- Closes the underside of a robot's cast base, so that fingers, wires and all else 1 mm thick or more stay out of the cable room (IP40). Fine dust is not covered by that rating.
- Datum: the base's upright axis and the floor.
- It lies against a ring-shaped ledge that faces down, 12 mm above the floor. The ledge's opening is 474 mm across; its recess is 505 mm across.
- The ledge has eight M5 threads, right through its 9.5 mm thickness, on a 489 mm circle, the first 22.5° from the base's side axis.
- Screw heads are 5 mm high and must stay clear of the floor.
- It carries only its own weight. It is fitted from below while the base stands on an open assembly stand, and removed only with the robot back on such a stand, never under a hanging robot.
- Dry indoor floor, occasionally mopped.
- 200 a year.

Nothing loads this cover, so it can be thin: a flat disc of 1.21 mm mild steel, about 1.9 kg. Between ledge and floor there are 12 mm; sheet and screw head take 6.2, which leaves 5.8 mm clear.

The disc is 501 mm across. That leaves 2 mm all round in the 505 recess, so it drops in without being aimed, and it overlaps the 474 opening by 13.5 mm. Eight 5.5 mm holes on the 489 circle match the threads, with 3.2 mm of metal outside each. They lie 192 mm apart along the rim, close enough to hold thin sheet against the ledge.

A laser cuts outline and holes in one pass. A pressed cover with a stiffening rim would need a tool that 200 a year do not pay for. Zinc plating protects it from the mop.

The model, in FreeCAD:

```python
"""Floor cover.

The origin is on the base's upright axis. z = 0 is the face against the ledge, 12 mm above the floor, and +Z points down.
"""

import math
import FreeCAD as App
import Part
from FreeCAD import Vector

CLEAR = {3: 3.4, 4: 4.5, 5: 5.5, 6: 6.6, 8: 9, 10: 11, 12: 13.5, 16: 17.5}
FLOOR_D, FLOOR_THICK, FLOOR_PCD = 501, 1.21, 489      # cover under the base


def polar(r, angle):
    return (r * math.cos(math.radians(angle)), r * math.sin(math.radians(angle)))


def ring(count, pcd, start=0):
    return [polar(pcd / 2, start + 360 * k / count) for k in range(count)]


FLOOR_HOLES = [(x, y, CLEAR[5]) for x, y in ring(8, FLOOR_PCD, 22.5)]

piece = Part.makeCylinder(FLOOR_D / 2, FLOOR_THICK)
holes = [Part.makeCylinder(d / 2, FLOOR_THICK + 2, Vector(x, y, -1)) for x, y, d in FLOOR_HOLES]

result = piece.cut(holes)
Part.show(result)
```
